On top of a drone's mast sits a satellite receiver with a compass. I need the piece between them, 1,000 a year.

Datum is the centre of the mast's top face, x forward, z up. The mast is a 5 mm round rod with an M2 cross thread along x, 5 mm below its top. The receiver is a flat puck, 50 mm across and 33 g; its base has two M2 threads, 5 mm deep, at (0, ±11). We stock M2 x 6 cap screws, heads 3.8 mm across, for both joints; a key must reach them from below and from behind.

The compass must keep facing forward, so the puck may not turn on the mast, and nothing magnetic may sit beside it. At 3 g the puck weighs 1 N. It all stands in the open, in dry weather.

The compass rules out steel, and the shape is round, so this is turned from 6061-T6 bar. One jig then places all three screw holes, because they decide which way the compass looks. The three screws must not be magnetic either, as two of them end inside the puck. So all three are brass M2 x 6 cap screws with the same 3.8 mm heads, and steel ones from your stock must not take their place; for a load of 1 N brass is strong enough.

A disc of 32 mm, 2 mm thick, carries the puck. With M2 x 6 screws that leaves 4 mm of thread in a hole 5 mm deep. The screws sit 11 mm out, where their heads clear the hub and still lie wholly on the disc.

Below it a hub, 8 mm across and 9 long, slides over the mast with a 5.1 mm bore. The bore ends at the disc, which rests on the mast's top face, so height needs no setting. One M2 screw from behind, 5 mm down, enters the mast's thread and stops both lifting and turning. A cone between hub and disc stiffens the corner.

The part in CadQuery (millimetres):

```python
"""Mast platform."""

import cadquery as cq

SIDES = (1, -1)  # left, right; x is forward
LEAD_IN = 0.4
CLEAR = {2: 2.2, 2.2: 2.5, 2.5: 2.8, 2.9: 3.2, 3: 3.4}
MAST_D = 5
MAST_SOCKET = 5.1
MAST_LOCK = 5
PUCK_SCREWS = [(0, s * 11) for s in SIDES]  # these and the mast's screw are brass, for the compass's sake
PLATFORM_OUT = [(3.5, -9), (4, -8.5), (4, -1), (6, 0), (16, 0), (16, 2)]

bottom = PLATFORM_OUT[0][1]
top = PLATFORM_OUT[-1][1]

# the mast's socket, with its lead-in, is part of the turned profile
socket = [
    (0, top),
    (0, 0),
    (MAST_SOCKET / 2, 0),
    (MAST_SOCKET / 2, bottom + LEAD_IN),
    (MAST_SOCKET / 2 + LEAD_IN, bottom),
]
platform = (
    cq.Workplane("XZ")
    .polyline(PLATFORM_OUT + socket)
    .close()
    .revolve(360, (0, 0, 0), (0, 1, 0))
)

mast_screw = (
    cq.Workplane("YZ")
    .center(0, -MAST_LOCK)
    .circle(CLEAR[2] / 2)
    .extrude(-MAST_D)
)
puck_screws = (
    cq.Workplane("XY")
    .pushPoints(PUCK_SCREWS)
    .circle(CLEAR[2] / 2)
    .extrude(top)
)

result = platform.cut(mast_screw).cut(puck_screws)
```
